This housing turns on a robot's elbow, carries the forearm and encloses gears. It rides 1,150 mm out from the shoulder, so weight counts. Origin on the elbow's axis (y), x forward, z up, mm.

- Reducer at y −75: pilot 284, 24 M10 on 304. Motor at y 0: pilot 114.3, four M12 on 200.
- Shaft line along x at z 250. Gear cover at x 110: nine M8, two dowels. Forearm at x 330: pilot 170, 12 M12 on 200, one dowel.
- On that line: bearing 80 across at x 190–203, seal at 207–215, three 112 wheels, and three 76 pinions 90 off it. Grease stays behind the seal.
- Side plate at y 136, harness splitter at y −66, M16 eyebolt at (262, 14, 422), 8 mm setting pin at z −182.
- 165 kg hang 895 ahead of the forearm's seat. Elbow drive peak 12.2 kN·m.
- 100 a year.

Weight this far out loads the shoulder, so I cast the housing in A356 and have it heat-treated to T6. The reducer's screws must still hold the drive's peak. In aluminium I tighten them to about 27 kN, and 24 × 27 × 0.15 × 0.152 m gives 14.8 kN·m against 12.2.

Two machines meet here at right angles: a drum 336 mm across for the reducer and motor, and a gearbox on the shaft line 250 mm above. A hollow gusset, 184 mm wide with 11 mm sides and an 18 mm underside, joins them. Under the gears the gusset's core reaches up over x 132 to 196, y −55 to −12 and z 92 to 175. Without that, a block of about 96 × 66 × 98 mm would stay solid, 1.7 kg that would shrink porous beside such thin walls. The core takes 0.6 kg out of it and leaves walls of 11 to 21 mm. The gearbox tapers toward the forearm's round flange.

A wall across the gearbox holds the bearing from one side and the seal from the other, so the grease stays with the gears and the space in front is dry.

No single parting suits both axes. Sand casting in four printed segments, parted along the drum and across the gearbox, avoids a complicated pattern. The seats are then milled from five sides. The fifth is the top, for the eyebolt alone: on a pad left as cast its collar may not sit flat, and the shank could bend under a sling. So the pad has 4 mm of stock and is milled flat at z 422, in one setting with the thread, which keeps the two square.

The part in build123d (millimetres):

```python
"""Elbow housing."""

import math
from functools import cache
from typing import NamedTuple
from build123d import *

X, Y, Z = Vector(1, 0, 0), Vector(0, 1, 0), Vector(0, 0, 1)
ELBOW_RISE = 250
PITCH = {3: 0.5, 4: 0.7, 5: 0.8, 6: 1, 8: 1.25, 10: 1.5, 12: 1.75, 16: 2, 20: 2.5}  # ISO 261 coarse
TAP_DRILL = {3: 2.5, 4: 3.3, 5: 4.2, 6: 5, 8: 6.8, 10: 8.5, 12: 10.2, 16: 14, 20: 17.5}
CLEARANCE = {3: 3.4, 4: 4.5, 5: 5.5, 6: 6.6, 8: 9, 10: 11, 12: 13.5, 16: 17.5, 20: 22}  # ISO 273 medium
COUNTERBORE = {6: 11, 8: 15, 10: 18, 12: 20, 16: 26, 20: 40}
STOCK = 4  # machining stock on castings
LEAD_IN = 0.5


def on(point, way):
    """The plane through a point that looks along way."""
    way = Vector(way)
    return Plane(point, x_dir=Y if abs(way.X) > 0.9 else X, z_dir=way)


def side_view(y):
    """The plane at y in which corners are given as (x, z); it looks along -Y."""
    return Plane((0, y, 0), x_dir=X, z_dir=-Y)


def circle_of(centre, way, d, angles):
    """Points on a circle of diameter d: a number of even steps from half a step, or the angles themselves."""
    if isinstance(angles, int):
        angles = [(k + 0.5) * 360 / angles for k in range(angles)]
    plane = on(centre, way)
    return [plane.from_local_coords((d / 2 * math.cos(math.radians(a)), d / 2 * math.sin(math.radians(a)), 0)) for a in angles]


def outline(corners, plane=Plane.XY):
    """A closed sketch through corners (u, v), or (u, v, radius) where it is rounded; a radius shrinks to what its two sides allow."""
    spots, count = [Vector(*c[:2]) for c in corners], len(corners)
    sides = [spots[(k + 1) % count] - spots[k] for k in range(count)]
    halves = [math.radians(sides[k - 1].get_angle(sides[k])) / 2 for k in range(count)]
    wish = [c[2] * math.tan(h) if len(c) > 2 else 0 for c, h in zip(corners, halves)]
    share = [min(1, sides[k].length / (wish[k] + wish[(k + 1) % count] or 1e-9)) for k in range(count)]
    setback = [wish[k] * min(share[k - 1], share[k]) for k in range(count)]
    with BuildSketch(plane) as sketch:
        with BuildLine():
            for k, (spot, side) in enumerate(zip(spots, sides)):
                way, onward = side.normalized(), (k + 1) % count
                if setback[k]:
                    before = sides[k - 1].normalized()
                    TangentArc(spot - before * setback[k], spot + way * setback[k], tangent=before)
                if side.length - setback[k] - setback[onward] > 1e-6:
                    Line(spot + way * setback[k], spots[onward] - way * setback[onward])
        make_face()
    return sketch.sketch


def oblong(u0, u1, v0, v1, radius=0):
    return [(u, v, radius) if radius else (u, v) for u, v in ((u0, v0), (u1, v0), (u1, v1), (u0, v1))]


def prism(corners, plane, height, taper=0, mode=Mode.ADD):
    """Extrudes an outline along its plane's normal, or against it if height is negative."""
    face = outline(corners, plane).face()
    way = plane.z_dir * math.copysign(1, height)
    face = face if face.normal_at().dot(way) > 0 else -face
    extrude(face, abs(height), dir=way, taper=taper, mode=mode)


def turn(profile, plane=Plane.XY, mode=Mode.ADD):
    """Revolves corners (radius, height) about the plane's normal."""
    revolve(outline(profile, Plane(plane.origin, x_dir=plane.x_dir, z_dir=-plane.y_dir)), Axis(plane.origin, plane.z_dir), mode=mode)


def ring(bore, d, z0, z1):
    return [(bore / 2, z0), (d / 2, z0), (d / 2, z1), (bore / 2, z1)]


def boss(point, way, d, height, edge=0, taper=3):
    """A drafted round boss that rises from a point."""
    top = (d / 2, height, edge) if edge else (d / 2, height)
    turn([(0, 0), (d / 2 + height * math.tan(math.radians(taper)), 0), top, (0, height)], on(point, way))


def window(corners, plane, depth):
    prism(corners, plane, depth, mode=Mode.SUBTRACT)


class Holes(NamedTuple):
    """Drilled holes whose mouths lie at points and open toward way; fit: reamed; sink: a counterbore (d, how far it reaches out)."""

    points: list
    way: Vector
    d: float
    depth: float
    pitch: float = 0
    through: bool = False
    fit: bool = False
    sink: tuple = None

    @property
    def drill(self):
        return (TAP_DRILL[self.d] if self.pitch == PITCH.get(self.d) else round(self.d - self.pitch, 1)) if self.pitch else self.d

    @property
    def drilled(self):
        return self.depth + (0 if self.through else 3 * self.pitch)

    def within(self, place):
        back = place.inverse()
        return self._replace(points=[(back * Pos(p)).position for p in self.points], way=(back * Pos(self.way)).position - back.position)

    def other_hand(self):
        return self._replace(points=[Vector(-p.X, p.Y, p.Z) for p in self.points], way=Vector(-self.way.X, self.way.Y, self.way.Z))

    def from_behind(self):
        return self._replace(points=[p - self.way * self.depth for p in self.points], way=-self.way)

    def threads(self):
        return [{"male": False, "d": self.d, "pitch": self.pitch, "from": p, "to": p - self.way * self.depth} for p in self.points]

    def cut(self):
        with BuildPart(mode=Mode.PRIVATE) as hole:
            steps = [(self.sink[0] / 2, self.sink[1]), (self.sink[0] / 2, 0), (self.d / 2, 0)] if self.sink else [(self.d / 2, 1)]
            steps.append((self.d / 2, -self.depth))
            if self.drilled > self.depth:
                steps += [(self.drill / 2, -self.depth), (self.drill / 2, -self.drilled)]
            turn([(0, steps[0][1]), *steps, (0, steps[-1][1])])
        add([on(p, self.way).location * hole.part.solid() for p in self.points], mode=Mode.SUBTRACT)


class Screws(NamedTuple):
    """A set of screws: their heads bear at seats and look toward way, and they clamp grip."""

    d: int
    length: int
    seats: list
    way: Vector
    grip: float

    def clear(self, sink=0, beyond=1):
        return Holes(self.seats, self.way, CLEARANCE[self.d], self.grip + beyond, through=True, sink=sink and (COUNTERBORE[self.d], sink))

    def tapped(self, through=0):
        mouths = [p - self.way * self.grip for p in self.seats]
        return Holes(mouths, self.way, self.d, through or math.ceil(self.length - self.grip + 2 * PITCH[self.d]), PITCH[self.d], bool(through))

    def below(self, depth):
        """The clearance holes of a further piece in the stack, which begins so far under the heads."""
        return Holes([p - self.way * depth for p in self.seats], self.way, CLEARANCE[self.d], self.grip - depth, through=True)

    def places(self, *frames):
        return [frame * on(p, self.way).location for frame in frames for p in self.seats]

    def washers(self, frame, thick):
        return [place * Pos(0, 0, -thick) for place in self.places(frame)]

    def nuts(self, *frames):
        return [frame * on(p - self.way * self.grip, -self.way).location for frame in frames for p in self.seats]


class Dowel(NamedTuple):
    """An ISO 2338 pin, twice as long as thick, that clocks two pieces. It is pressed into the one whose face looks along way."""

    at: Vector
    way: Vector
    d: int

    @property
    def seat(self):
        return Holes([self.at], self.way, self.d, self.d + 2, fit=True)

    @property
    def mate(self):
        return self.seat._replace(way=-self.way)

    @property
    def place(self):
        return on(self.at - self.way * self.d, self.way).location


def zero_hole(point, way, d=6, depth=7, through=False):
    """A reamed hole for the setting pin, which at the elbow's zero passes on into the arm that carries this housing."""
    return Holes([Vector(point)], way, d, depth, through=through, fit=True)


class Facing(NamedTuple):
    """A machined face at a point: round (size is its diameter) or oblong (size is a pair); hole is what is open in its middle."""

    at: Vector
    way: Vector
    size: object
    hole: float = 0
    stock: float = STOCK

    def cut(self):
        if isinstance(self.size, tuple):
            w, h = (v / 2 for v in self.size)
            prism(oblong(-w, w, -h, h, 25 if self.hole else 0), on(self.at, self.way), self.stock + 1, mode=Mode.SUBTRACT)
        else:
            turn(ring(0, self.size, 0, self.stock + 1), on(self.at, self.way), Mode.SUBTRACT)


class Bore(NamedTuple):
    """A stepped bore with a lead-in: steps of (diameter, depth from the mouth); cored is the hole that the casting has."""

    at: Vector
    way: Vector
    steps: list
    cored: float = 0

    def cut(self):
        r = self.steps[0][0] / 2
        corners, top = [(0, 1), (r + LEAD_IN + 1, 1)], -LEAD_IN
        for d, depth in self.steps:
            corners += [(d / 2, top), (d / 2, -depth)]
            top = -depth
        turn([*corners, (0, top)], on(self.at, self.way), Mode.SUBTRACT)


class Groove(NamedTuple):
    """A circlip or O-ring groove of diameter d in a shaft or bore of diameter land; it runs from a point along way."""

    at: Vector
    way: Vector
    land: float
    d: float
    width: float

    def cut(self):
        near = self.land + math.copysign(1, self.land - self.d)
        turn(ring(min(near, self.d), max(near, self.d), 0, self.width), on(self.at, self.way), Mode.SUBTRACT)


def machine(*features):
    for feature in features:
        feature.cut()


class Servo(NamedTuple):
    """An AC servo with brake and absolute encoder. Its flange lies on z = 0, the shaft points to -z, the sockets to +x."""

    flange: int
    thick: int
    pilot: float
    pilot_h: float
    circle: int
    screw: int
    frame: int  # where the frame ends, then the brake, then the encoder
    brake: int
    length: int
    encoder: int
    shaft: int
    shaft_l: int
    key: tuple  # width, height above the shaft, length

    def screws(self, point, way, length):
        return Screws(self.screw, length, circle_of(Vector(point) + way * self.thick, way, self.circle, 4), way, self.thick)

    @property
    def power_socket(self):
        return Vector(self.flange / 2 + 22, 0, self.frame - 25)

    @property
    def encoder_socket(self):
        return Vector(self.encoder / 2 + 22, 0, (self.brake + self.length) / 2)


MAIN_SERVO = Servo(180, 18, 114.3, 3.2, 200, 12, 150, 196, 240, 104, 35, 79, (10, 3, 56))


class Reducer(NamedTuple):
    """A two-stage cycloidal reducer. Its case bears on z = 0, and its carrier's output face lies at z = out. It has a second seal where no housing shuts its back."""

    pilot: int
    spigot: int
    flange: int
    thick: int
    body: int
    length: int
    carrier: int
    back: int
    out: int
    ratio: float
    back_seal: bool = False

    @property
    def race(self):
        """Side of the square section that each of the two main bearings takes."""
        return min(self.pilot - self.carrier, self.body - self.carrier) / 2 - 3

    @property
    def bearings(self):
        return [self.back + 2 + self.race * self.back_seal, self.length - 2 * self.race - 2]

    @property
    def seals(self):
        """Their lips look toward the grease."""
        return [on(Z * (self.length - 1), -Z).location, *[Pos(0, 0, self.back + 1)] * self.back_seal]


ELBOW_REDUCER = Reducer(284, 18, 325, 25, 284, 100, 250, -16, 105, 210)  # size 500


def grease_port(points, way, wall, sink=0):
    return Holes([Vector(p) for p in points], way, 10, wall, 1, through=True, sink=sink and (COUNTERBORE[10], sink))


BORE_CLIPS = {35: (37, 1.5, 3.4), 47: (49.5, 1.75, 4.4), 62: (65, 2, 5), 80: (83.5, 2.5, 6)}  # DIN 472
CLIP_GROOVE = {1: 1.3, 1.2: 1.3, 1.5: 1.85, 1.75: 1.85, 2: 2.15, 2.5: 3}  # the shop's grooving blades


def bore_groove(d, point, way=Z):
    return Groove(Vector(point), way, d, BORE_CLIPS[d][0], CLIP_GROOVE[BORE_CLIPS[d][1]])


PLATE_SHEET = 4.76
ZERO_PIN = 8
ELBOW_FACE = -75
ELBOW_CASE_SCREWS = Screws(10, 45, circle_of((0, ELBOW_FACE - ELBOW_REDUCER.thick, 0), -Y, 304, 24), -Y, ELBOW_REDUCER.thick)
ELBOW_ZERO = 182
LINE = Vector(0, 0, ELBOW_RISE)
COVER_BACK, COVER_FRONT, GEAR_ROOM_FRONT, BULKHEAD_FRONT, ELBOW_FRONT = 90, 110, 184, 216, 330
MOTOR_RADIUS, MOTOR_ANGLES = 90, {"roll": 180, "bend": 60, "twist": -60}
WRIST_MOTORS = dict(zip(MOTOR_ANGLES, circle_of(LINE + X * COVER_BACK, X, 2 * MOTOR_RADIUS, MOTOR_ANGLES.values())))
GEARBOX_REAR = [(130, 147, 24), (-30, 147, 30), (-161, 72, 24), (-161, -76, 24), (-22, -76, 6), (-22, -147, 26), (130, -147, 24)]  # (y, z) from the forearm's line
GEARBOX_FRONT = [(116, 84, 70), (-20, 134, 100), (-116, 56, 70), (-116, -44, 50), (-78, -96, 50), (-10, -126, 70), (116, -84, 70)]
GEARBOX_WALL = 11
ELBOW_DRUM_D, ELBOW_DRUM_TOP, ELBOW_CUP = 336, -28, (252, 280, 125)
GUSSET = [(20, -130), (100, -92, 60), (152, -18, 200), (306, 140), (306, 190), (120, 190), (120, 92), (20, 92)]
GUSSET_SIDES = (-66, 118)
FOREARM_FLANGE_D, FOREARM_FLANGE_T, FOREARM_PILOT = 226, 20, 170
FOREARM_WASHER = (13, 24, 2.5)  # ISO 7089, 300 HV
PLATE_Y = 136
ELBOW_MOTOR_SCREWS = MAIN_SERVO.screws((0, 0, 0), Y, 35)
COVER_SCREWS = Screws(8, 25, [LINE + Vector(COVER_BACK + 9, y, z) for y, z in ((119, 0), (119, 108), (-36, 130), (-108, 88), (-150, 27), (-150, -27), (-63, -66), (18, -137), (119, -108))], -X, COVER_FRONT - COVER_BACK - 9)
COVER_DOWELS = Holes([LINE + Vector(COVER_FRONT, y, z) for y, z in ((-70, 111), (119, -54))], -X, 8, 12, fit=True)
FOREARM_GRIP, FOREARM_CIRCLE = FOREARM_FLANGE_T + FOREARM_WASHER[2], 200
FOREARM_SCREWS = Screws(12, 45, circle_of(LINE + X * (ELBOW_FRONT + FOREARM_GRIP), X, FOREARM_CIRCLE, 12), X, FOREARM_GRIP)
FOREARM_DOWEL = Dowel(*circle_of(LINE + X * ELBOW_FRONT, X, FOREARM_CIRCLE, [90]), X, 10)
SIDE_PLATE_SCREWS = Screws(6, 16, [Vector(x, PLATE_Y + PLATE_SHEET, z) for x in (205, 285) for z in (250, 325)], Y, PLATE_SHEET)
ROLL_BEARING = 190
ROLL_BEARING_GROOVE = bore_groove(80, LINE + X * ROLL_BEARING, -X)
SPLITTER_AT = Vector(204, GUSSET_SIDES[0], 108)  # here the harness parts for the four motors
SPLITTER_SCREWS = Screws(5, 16, [SPLITTER_AT + Vector(0, -6, z) for z in (-40, 40)], -Y, 6)
ELBOW_PORTS = [grease_port([(-110, ELBOW_DRUM_TOP - 2, 55)], Y, 20, 4), grease_port([LINE + Vector(148, 128, z) for z in (0, 80)], Y, 20, 4)]
LIFTING_PAD = Vector(262, 14, ELBOW_RISE + 172)
ELBOW_EYE = Holes([LIFTING_PAD], Z, 16, 28, PITCH[16])  # for a DIN 580 eyebolt
ELBOW_EYE_SEAT = Facing(LIFTING_PAD, Z, (62, 90))  # the whole pad, so that the eyebolt's collar sits flat
ELBOW_LUG, ELBOW_LUG_T = ELBOW_FACE + 8, 24
ELBOW_CUTS = [Facing(Y * ELBOW_FACE, -Y, ELBOW_DRUM_D + 6, 274), Bore(Y * ELBOW_FACE, -Y, [(ELBOW_REDUCER.pilot, 20)], 274), ELBOW_CASE_SCREWS.tapped(), SPLITTER_SCREWS.tapped()._replace(depth=14),
              Facing(Vector(), Y, ELBOW_CUP[0] - 6, 100), Bore(Vector(), Y, [(MAIN_SERVO.pilot, 6)], 100), ELBOW_MOTOR_SCREWS.tapped(),
              *(Facing(p - Y * PLATE_SHEET, Y, 36) for p in SIDE_PLATE_SCREWS.seats), SIDE_PLATE_SCREWS.tapped(), *ELBOW_PORTS,
              Facing(LINE + Vector(COVER_FRONT, 58, 0), -X, (164, 306), 100, 6), Facing(LINE + Vector(COVER_FRONT, -70, 38), -X, (204, 232), 100), COVER_SCREWS.tapped(), COVER_DOWELS,
              Bore(LINE + X * GEAR_ROOM_FRONT, -X, [(80, ROLL_BEARING + 13 - GEAR_ROOM_FRONT)], 70),
              ROLL_BEARING_GROOVE,
              Facing(LINE + X * ELBOW_FRONT, X, FOREARM_FLANGE_D + 8, 160), Bore(LINE + X * ELBOW_FRONT, X, [(FOREARM_PILOT, 10)], 160), FOREARM_SCREWS.tapped(),
              Bore(LINE + X * BULKHEAD_FRONT, X, [(80, 9)], 70), FOREARM_DOWEL.seat, zero_hole((0, ELBOW_LUG, -ELBOW_ZERO), -Y, ZERO_PIN, ELBOW_LUG_T, True)]


def shrunk(corners, wall):
    """An outline drawn in by a wall."""
    spots = [Vector(*c[:2]) for c in corners]
    ways = [(b - a).normalized() for a, b in zip(spots, [*spots[1:], spots[0]])]
    moves = [Z.cross(ways[k - 1] + ways[k]) * wall / (1 + ways[k - 1].dot(ways[k])) for k in range(len(spots))]
    return [(p.X + m.X, p.Y + m.Y, max(c[2] - wall, 4)) for p, m, c in zip(spots, moves, corners)]


def across(x):
    return on(LINE + X * x, X)


@cache
def elbow_body():
    """The elbow housing's outside, with its stock."""
    axis, r, (cup_in, cup_out, cup_rim) = on((0, 0, 0), Y), ELBOW_DRUM_D / 2, ELBOW_CUP
    with BuildPart() as elbow:
        prism(GUSSET, side_view(GUSSET_SIDES[1]), GUSSET_SIDES[1] - GUSSET_SIDES[0])
        fillet([e for e in elbow.faces().sort_by(Axis.Y)[-1].edges() if e.center().Z < 150 and e.center().X > 20 and e.center().X - e.center().Z > 60], 9)
        turn([(0, -40), (cup_out / 2 + 6, -40), (cup_out / 2, cup_rim, 6), (0, cup_rim)], axis)
        window([(-200, -200), (-52, -200), (-52, -118), (104, 60), (104, 200), (-200, 200)], side_view(ELBOW_DRUM_TOP + 2), -200)  # the cup is open behind
        turn(ring(0, cup_in, STOCK, 200), axis, Mode.SUBTRACT)
        turn([(0, ELBOW_FACE - STOCK), (r, ELBOW_FACE - STOCK), (r - 1, ELBOW_DRUM_TOP, 10), (0, ELBOW_DRUM_TOP)], axis)
        prism(oblong(-93, 93, -93, 93, 30), side_view(STOCK), 30)
        prism(GEARBOX_REAR, across(COVER_FRONT - STOCK), GEAR_ROOM_FRONT + 8 - COVER_FRONT + STOCK)
        loft([outline(GEARBOX_REAR, across(GEAR_ROOM_FRONT + 8)).face(), outline(GEARBOX_FRONT, across(ELBOW_FRONT - 26)).face()], ruled=True)
        turn([(0, ELBOW_FRONT - 34), (FOREARM_FLANGE_D / 2, ELBOW_FRONT - 34), (FOREARM_FLANGE_D / 2, ELBOW_FRONT + STOCK), (0, ELBOW_FRONT + STOCK)], across(0))
        prism(oblong(-34, 34, -48, 48, 14), on(LIFTING_PAD - Z * 62, Z), 62 + STOCK, 5)
        prism([(-22, 8 - r), (-12, -ELBOW_ZERO - 12, 10), (12, -ELBOW_ZERO - 12, 10), (22, 8 - r)], side_view(ELBOW_LUG), -ELBOW_LUG_T)  # lug for the zero pin
        for p in SIDE_PLATE_SCREWS.seats:
            boss(Vector(p.X, PLATE_Y - 26, p.Z), Y, 24, 26 + STOCK)
    return elbow.part


@cache
def elbow_rooms():
    """The cores of the reducer's room, and of the gear room with the dry room in front of it."""
    axis, wall = on((0, 0, 0), Y), GEARBOX_WALL
    with BuildPart() as reducer:
        turn([(0, ELBOW_FACE - 40), (137, ELBOW_FACE - 40), (137, -42, 6), (78, -42), (70, -22, 6), (50, -22), (50, 40), (0, 40)], axis)
    with BuildPart() as gears:
        prism([(150, 6, 8), (280, 140), (280, 204), (BULKHEAD_FRONT, 204), (BULKHEAD_FRONT, 92, 8), (126, 92, 8)],
              side_view(GUSSET_SIDES[1] - wall), GUSSET_SIDES[1] - GUSSET_SIDES[0] - 2 * wall)
        prism(oblong(132, 196, 80, 175, 8), side_view(-12), -12 - GUSSET_SIDES[0] - wall)  # up under the gears, clear of the splitter's upper screw
        turn(ring(0, ELBOW_DRUM_D - 8, -80, ELBOW_DRUM_TOP), axis, Mode.SUBTRACT)
        turn(ring(0, ELBOW_CUP[1], -80, 130), axis, Mode.SUBTRACT)
        share = (BULKHEAD_FRONT - GEAR_ROOM_FRONT - 8) / (ELBOW_FRONT - 34 - GEAR_ROOM_FRONT)
        middle = [tuple(u + share * (v - u) for u, v in zip(a, b)) for a, b in zip(GEARBOX_REAR, GEARBOX_FRONT)]
        loft([outline(shrunk(middle, wall + 1), across(BULKHEAD_FRONT)).face(), outline(shrunk(GEARBOX_FRONT, wall), across(ELBOW_FRONT - 36)).face()], ruled=True)
        turn([(0, GEAR_ROOM_FRONT - 10), (35, GEAR_ROOM_FRONT - 10), (35, BULKHEAD_FRONT + 10), (80, BULKHEAD_FRONT + 10), (80, ELBOW_FRONT + 40), (0, ELBOW_FRONT + 40)], across(0))
        prism(shrunk(GEARBOX_REAR, 22), across(COVER_FRONT - 40), GEAR_ROOM_FRONT - COVER_FRONT + 40)
        turn(ring(0, 122, COVER_FRONT - 40, GEAR_ROOM_FRONT), across(0))
        for at in WRIST_MOTORS.values():
            boss(at + X * (GEAR_ROOM_FRONT - COVER_BACK - 1), X, 26, 13, 4, 20)  # room for the pinions' screws
    return [reducer.part, gears.part]


with BuildPart() as elbow:
    add(elbow_body())
    add(elbow_rooms(), mode=Mode.SUBTRACT)
    machine(*ELBOW_CUTS, ELBOW_EYE_SEAT, ELBOW_EYE)

result = elbow.part
```
